This is the gripping surface of a feed roller that pulls polyethylene film, up to 400 mm wide, off a reel at 0.6 m/s. Bag length is measured ahead of the roller, by a separate wheel that runs on the film.

The roller's core is steel, 30 mm in diameter and 440 mm long. Datum is its axis and mid-length. The film runs down a plane 25 mm from the axis, where a smooth metal roller presses it on with 70 N in all. The film must not slip below 35 N of pull.

Film tends to cling and wrap round. To lift it off, six fixed steel fingers, each 3 mm wide, stand at ±30, ±90 and ±150 mm along the roller. They occupy the space from 21 to 22.5 mm from the axis and must never be touched.

Dry indoor use; 150 a year.

To hold 35 N with 70 N of pressure, the surface needs a friction of 0.5 on polyethylene, so it has to be rubber. I choose NBR, as a tube glued to the core. The bore is 30.2 mm, which leaves room for the glue.

The film plane sets the outside at 50 mm. An error there stays out of the bag's length, which the wheel measures on the film itself. But a wrong size shifts the film out of its plane, and a sleeve out of round makes the pressure vary at every turn, so the sleeve is cut from oversize tube and its outside is turned true.

In the same setup, six grooves are cut for the fingers. At 6 mm wide they leave 1.5 mm on each side of a finger. At 5.5 mm deep their floor lies 19.5 mm from the axis, 1.5 mm below the finger's back. That still leaves 4.4 mm of rubber on the core. The sleeve covers the core's full 440 mm, so the widest film has 20 mm to spare at each edge.

The part in FreeCAD (millimetres):

```python
"""Feed sleeve."""

import FreeCAD as App
import Part
from FreeCAD import Vector

FEED_D = 50
FEED_CORE_D = 30
FEED_FACE = 440
SLEEVE_GROOVES = range(-150, 151, 60)
SLEEVE_GROOVE = (6, 5.5)
SLEEVE_BORE = FEED_CORE_D + 0.2  # room for the glue

base = Vector(0, 0, -FEED_FACE / 2)
sleeve = Part.makeCylinder(FEED_D / 2, FEED_FACE, base)
sleeve = sleeve.cut(Part.makeCylinder(SLEEVE_BORE / 2, FEED_FACE, base))

width, depth = SLEEVE_GROOVE
for z in SLEEVE_GROOVES:
    start = Vector(0, 0, z - width / 2)
    groove = Part.makeCylinder(FEED_D / 2 + depth, width, start)
    groove = groove.cut(Part.makeCylinder(FEED_D / 2 - depth, width, start))
    sleeve = sleeve.cut(groove)

result = sleeve
Part.show(result)
```
